On each side of a skid-steer robot, one wheel axle takes power from the motor by one chain and passes it to the other axle by a second. This piece does both. Datum: the axle's shoulder; distances run inboard.

- Both chains are 06B, pitch 9.525 mm. Their middles lie 2.65 and 23.65 mm from the shoulder. A connecting clip takes 10.05 mm beside a chain's middle.
- The sprockets at the other ends have 17 teeth, and all three shafts must turn at one speed.
- The axle's seat is 16.98 mm in diameter and ends 33.5 mm from the shoulder. It has a 5 x 5 x 28 mm parallel key, 3 mm deep in the axle, centred 17 mm from the shoulder.
- An M6 screw in the axle's end, with a 22 mm washer, must clamp the piece.
- Peak torque is 28.8 N m. Either the key or the second chain may have to take all of it.
- 400 a year.

Equal speed fixes 17 teeth on both rows. I make the rows one piece of C45, so torque for the second chain never goes through the key. It is turned, the teeth are milled and the keyway is broached, then it is blackened.

Teeth are 5.3 mm wide, with a tip diameter of 55.3 mm. The rows' middles are 21 mm apart, while two clips need 20.1. Between them the body drops to 28 mm. That is well below the tooth roots, so a cutter can run through both rows in line.

The length is 34 mm, half a millimetre past the axle's end, so the washer bears on the sprocket and draws it against the shoulder. The bore is 17 H7. Over the keyway 3.2 mm of wall remains.

At peak the key takes 28.8 / 0.0085 = 3.4 kN. On 23 mm of straight length and 2 mm of height that is 74 MPa, which C45 carries easily.

CAD program (CadQuery, mm):

```python
"""Twin sprocket."""

import math
import cadquery as cq

LEAD_IN = 0.5
SEAT_D = 17
KEY = 5
KEY_TOP = 2.3
CHAIN_PITCH = 9.525
TEETH, TIP_D, TOOTH_W, TOOTH_SEAT_R, TOOTH_FLANK_R, TOOTH_SEAT_ANGLE = 17, 55.3, 5.3, 3.3, 14.5, 125
TOOTH_ANGLE = 360 / TEETH
PITCH_R = CHAIN_PITCH / 2 / math.sin(math.pi / TEETH)
TOOTH_TAPER = (0.8, 4)  # along the axis, along the radius
ROW_PITCH, SPROCKET_HUB_D, SPROCKET_L = 21, 28, 34


def polar(r, angle):
    return r * math.cos(math.radians(angle)), r * math.sin(math.radians(angle))


def keyway(bore, length):
    depth = bore / 2 + KEY_TOP
    return cq.Workplane("XY").center(depth / 2, 0).rect(depth, KEY).extrude(length)


def tooth_gap():
    """Half of a roller's gap, about +x: the root, the end of the seat, and the middle and the end of the flank."""
    half = TOOTH_SEAT_ANGLE / 2
    centre, toward = cq.Vector(PITCH_R, 0), cq.Vector(*polar(1, 180 - half))
    flank = centre + toward * (TOOTH_SEAT_R + TOOTH_FLANK_R)
    on_flank = [flank + cq.Vector(*polar(TOOTH_FLANK_R, turn - half)) for turn in (8, 16)]
    return [(p.x, p.y) for p in (centre - cq.Vector(TOOTH_SEAT_R, 0), centre + toward * TOOTH_SEAT_R, *on_flank)]


def tooth_gaps(length):
    """All the gaps of a sprocket; a tooth stands on +x, over the keyway."""
    root, *upper = tooth_gap()
    lower = [(x, -y) for x, y in upper]
    gap = (
        cq.Workplane("XY")
        .moveTo(*lower[0])
        .threePointArc(root, upper[0])
        .threePointArc(upper[1], upper[2])
        .lineTo(*lower[2])
        .threePointArc(lower[1], lower[0])
        .close()
        .extrude(length)
    )
    return [gap.rotate((0, 0, 0), (0, 0, 1), (i + 0.5) * TOOTH_ANGLE) for i in range(TEETH)]


def tooth_row(z):
    """Corners of the turned rim that a row of teeth is cut from."""
    tip, (along, down) = TIP_D / 2, TOOTH_TAPER
    return [(tip - down, z), (tip, z + along), (tip, z + TOOTH_W - along), (tip - down, z + TOOTH_W)]


def sprocket(bore, length):
    hub, c = SPROCKET_HUB_D / 2, LEAD_IN
    profile = [
        (bore / 2, c),
        (bore / 2 + c, 0),
        *tooth_row(0),
        (hub, TOOTH_W),
        (hub, ROW_PITCH),
        *tooth_row(ROW_PITCH),
        (hub, ROW_PITCH + TOOTH_W),
        (hub, length - c),
        (hub - c, length),
        (bore / 2 + c, length),
        (bore / 2, length - c),
    ]
    piece = cq.Workplane("XZ").polyline(profile).close().revolve(360, (0, 0, 0), (0, 1, 0))
    for gap in tooth_gaps(length):
        piece = piece.cut(gap)
    return piece.cut(keyway(bore, length))


result = sprocket(SEAT_D, SPROCKET_L)
```
